Please design the fixed axle on which a rope drum turns. It spans two aluminium plates, 4 mm thick, whose inner faces are 69 mm apart; the left inner face is the datum. Both plates have reamed 15 mm bores, and an M8 screw with a 24 mm washer pulls up from outside at each end.

The drum runs on two 6004 bearings, 20 mm bore and 12 mm wide, with inner rings of 27 mm outside. They sit from 5 to 17 mm and from 52 to 64 mm. Loose 5 mm spacers fill the gaps to the plates. The bearing next to the rope carries up to 1.5 kN and the other about 0.5 kN. The axle itself doesn't turn. Wet rope brings water in. Each climber has two axles, so the shop makes 120 a year.

Everything on this axle is round and in line, so it is turned from bar. Stainless 303 cuts well and needs no plating against the water.

The middle is 25 mm across, which gives each inner ring a 2.5 mm shoulder and stays inside its 27 mm rim. The 20 mm seats carry the spacers too and end 0.3 mm short of the plates. The ends start there, 14.97 mm across, and reach only 3.5 mm into a 4 mm plate, so the washer never bottoms on the axle. The whole length is 76 mm. Each washer clamps plate, spacer, ring and shoulder in one stack, and it needs the 0.3 mm to do so: a 6004 ring may be up to 0.12 mm narrower than its 12 mm. On a seat of 17 mm, exactly as long as ring and spacer together, the plate would then stop on the seat's end and leave the ring loose. The seat is 16.7 mm long, so even the narrowest ring leaves 0.18 mm for the tolerances of seat and spacer.

The M8 threads are 17.5 mm deep. Bending is small: about 1.3 kN in the plate, 13 mm from the bearing's middle, is 17 N m. On a 20 mm seat with an 8 mm hole that gives 22 N/mm².

The model, in build123d:

```python
"""Capstan axle."""

from functools import cache
from build123d import *

ROPE_X = 12
CAPSTAN_X = ROPE_X - 5
CAPSTAN_L = 47
GEAR_W = 12
GEAR_X = CAPSTAN_X + CAPSTAN_L
CAPSTAN_BEARING = (20, 42, 12, 27)  # 6004: bore, outside, width, inner ring
HOIST_SPACER = 5
HOIST_IN = (CAPSTAN_X - HOIST_SPACER, GEAR_X + GEAR_W + HOIST_SPACER)  # inner faces of the plates
HOIST_SPAN = HOIST_IN[1] - HOIST_IN[0]
AXLE_END_D = 15
AXLE_END_L = 3.5
AXLE_THREAD = 14
AXLE_SEAT_GAP = 0.3  # the seats end short of the plates, so that the washers clamp even a narrow inner ring


def outline(corners):
    """A sketch through corners (x, y) or (x, y, radius)."""
    with BuildSketch() as shape:
        Polygon(*[c[:2] for c in corners], align=None)
        for c in corners:
            if len(c) > 2:
                fillet(shape.vertices().sort_by_distance((*c[:2], 0))[0], c[2])
    return shape.sketch


def turned(corners):
    """A solid of revolution about z through corners (radius, z) or (radius, z, fillet)."""
    with BuildPart() as round_part:
        revolve(Plane.XZ * outline(corners), Axis.Z)
    return round_part.part


@cache
def make_capstan_axle():
    bore, _, width, _ = CAPSTAN_BEARING
    end, seat = AXLE_END_D / 2 - 0.015, bore / 2
    half = [(0, AXLE_THREAD), (4, AXLE_THREAD), (4, -AXLE_END_L), (end - 0.5, -AXLE_END_L), (end, 0.5 - AXLE_END_L), (end, AXLE_SEAT_GAP), (seat - 0.5, AXLE_SEAT_GAP), (seat, AXLE_SEAT_GAP + 0.5), (seat, HOIST_SPACER + width), (seat + 2.5, HOIST_SPACER + width)]
    with BuildPart() as axle:
        add(turned([*half, *[(r, HOIST_SPAN - z) for r, z in half[::-1]]]))  # M8 in both ends
    return axle.part


result = make_capstan_axle()
```
